Design the right-hand arm that carries a trailing floor wiper, 200 a year. Measure x from the robot's centre plane, and the rest from the axis of the pivot shaft.

- Shaft: shoulder at x = 127, then a 12 mm square 3.8 long, its corners rounded to 15.95 diameter, with M6 in its end. It drives the arm.
- Tie rod between the arms: end face at x = 127, 112 behind and 13 below the axis, threaded M6.
- Tool: a 14 mm pillar at x = 149, 126 behind, its top face 8 above the axis. An M5 thumb screw enters it from above. The tool must slide off rearward with that screw only slackened. Its bar crosses under the arm, with its top 22 below the axis.

The arm swings up by 22 degrees. As far as 60 mm behind the axis it must stay between x = 125.5 and 132.5, to pass a slot and the skirt. The floor is 48 below the axis; keep 15 clear. Loads: 17.7 N m through the square if the tool jams, and 185 N forward on the pillar. It is often wet with disinfectant.

A narrow slot near the shaft and a pillar 18 mm further out call for a flat web with a flange at its tail. One piece of 4 mm S235, laser cut and bent once, does both without a weld.

The web takes the shaft in a 12.2 mm square hole. The shaft's rounded corners leave flats 10.5 wide, so at 17.7 N m the edges bear with about 3 × 17,700 / (3.8 × 10.5²) = 127 MPa, well under the steel's 235. The flange begins 98 mm behind the axis, clear of the skirt, and reaches out to x = 161, over the pillar. Its underside is 8 mm above the axis, so it lies on the pillar's top. A 5.5 mm slot, open to the tail, lets the tool slide off.

The forward push acts 20 mm outside the web and bends it: 185 N × 20 mm over a section 24 high and 4 thick gives 58 MPa. A 6.6 mm hole takes the tie rod's screw. There is also a 9 mm eye near the tail, drilled after bending because it lies close to the bend. Powder coat keeps the disinfectant off the steel. At 0.06 to 0.1 mm a face it would take up most or all of the 0.1 mm play at each side of the square, and the drive would crush it, so the square hole must be masked for coating and greased when the arm goes on.

The part in FreeCAD (millimetres):

```python
"""Right arm."""

import math
import FreeCAD as App
import Part
from FreeCAD import Vector

PIVOT_Z = 48
SHAFT_HALF = 127
SHAFT_SQUARE = 12
ARM_T, ARM_TOP, ARM_FLANGE, ARM_FLANGE_FROM, ARM_END = 4, 12, 34, 98, 160
ARM_OUTLINE = ((16, -20), (16, 15), (-44, 18), (-76, ARM_TOP - 2 * ARM_T), (-ARM_END, ARM_TOP - 2 * ARM_T), (-ARM_END, -6), (-146, -20))
ARM_EYE_YZ, ARM_EYE_D = (-134, -7), 9
ROD_YZ = (-112, -13)
BLADE_R = 720
BLADE_BACK = 154
BLADE_T = 2
BAR_W = 20
BAR_TOP = 26 - PIVOT_Z
SLEEVE_X = 149
MOP_CENTRE_Y, BAR_R = BLADE_R - BLADE_BACK, BLADE_R - BLADE_T - BAR_W / 2
CLEAR = {3: 3.4, 4: 4.5, 5: 5.5, 6: 6.6}  # clearance holes


def on_bar(x):
    """On the top of the squeegee's bar."""
    return Vector(x, MOP_CENTRE_Y - math.sqrt(BAR_R**2 - x**2), BAR_TOP)


SLEEVES = [on_bar(s * SLEEVE_X) for s in (1, -1)]


def bent(t, x, bottom, top, width, y):
    """The section of a sheet of thickness t, bent from upright to level; its inside radius is t."""
    cx, cz = x + 2 * t, top - 2 * t

    def on_bend(r):
        return Vector(cx - r * math.sqrt(0.5), y, cz + r * math.sqrt(0.5))

    a, b = Vector(x, y, bottom), Vector(x, y, cz)
    c, d = Vector(cx, y, top), Vector(x + width, y, top)
    e, f = Vector(x + width, y, top - t), Vector(cx, y, top - t)
    g, h = Vector(x + t, y, cz), Vector(x + t, y, bottom)
    edges = [
        Part.LineSegment(a, b).toShape(),
        Part.Arc(b, on_bend(2 * t), c).toShape(),
        Part.LineSegment(c, d).toShape(),
        Part.LineSegment(d, e).toShape(),
        Part.LineSegment(e, f).toShape(),
        Part.Arc(f, on_bend(t), g).toShape(),
        Part.LineSegment(g, h).toShape(),
        Part.LineSegment(h, a).toShape(),
    ]
    return Part.Face(Part.Wire(edges))


def make_right_arm():
    mid = SHAFT_HALF + ARM_T / 2

    def across(shape):
        """The edges that run through the thickness of the web."""
        return [e for e in shape.Edges if abs(e.CenterOfMass.x - mid) < 1e-4]

    points = [Vector(SHAFT_HALF, y, z) for y, z in ARM_OUTLINE]
    web = Part.Face(Part.makePolygon(points + points[:1])).extrude(Vector(ARM_T, 0, 0))
    web = web.makeFillet(14, [e for e in across(web) if e.CenterOfMass.y > -ARM_FLANGE_FROM])

    square = SHAFT_SQUARE + 0.2
    shaft = Part.makeBox(ARM_T, square, square, Vector(SHAFT_HALF, -square / 2, -square / 2))
    shaft = shaft.makeFillet(0.8, across(shaft))
    rod = Part.makeCylinder(CLEAR[6] / 2, ARM_T, Vector(SHAFT_HALF, *ROD_YZ), Vector(1, 0, 0))
    eye = Part.makeCylinder(ARM_EYE_D / 2, ARM_T, Vector(SHAFT_HALF, *ARM_EYE_YZ), Vector(1, 0, 0))
    web = web.cut(shaft).cut(rod).cut(eye)

    flange = bent(ARM_T, SHAFT_HALF, ARM_TOP - 2 * ARM_T - 1, ARM_TOP, ARM_FLANGE, -ARM_FLANGE_FROM)
    flange = flange.extrude(Vector(0, ARM_FLANGE_FROM - ARM_END, 0))
    arm = web.fuse(flange).removeSplitter()

    # open to the tail, so that the squeegee slides off with its thumb screws slackened
    slot_y = SLEEVES[0].y
    slot_end = Part.makeCylinder(CLEAR[5] / 2, ARM_TOP, Vector(SLEEVE_X, slot_y, 0))
    slot = Part.makeBox(CLEAR[5], slot_y + ARM_END + 1, ARM_TOP, Vector(SLEEVE_X - CLEAR[5] / 2, -ARM_END - 1, 0))
    return arm.cut(slot.fuse(slot_end)).removeSplitter()


result = make_right_arm()
Part.show(result)
```
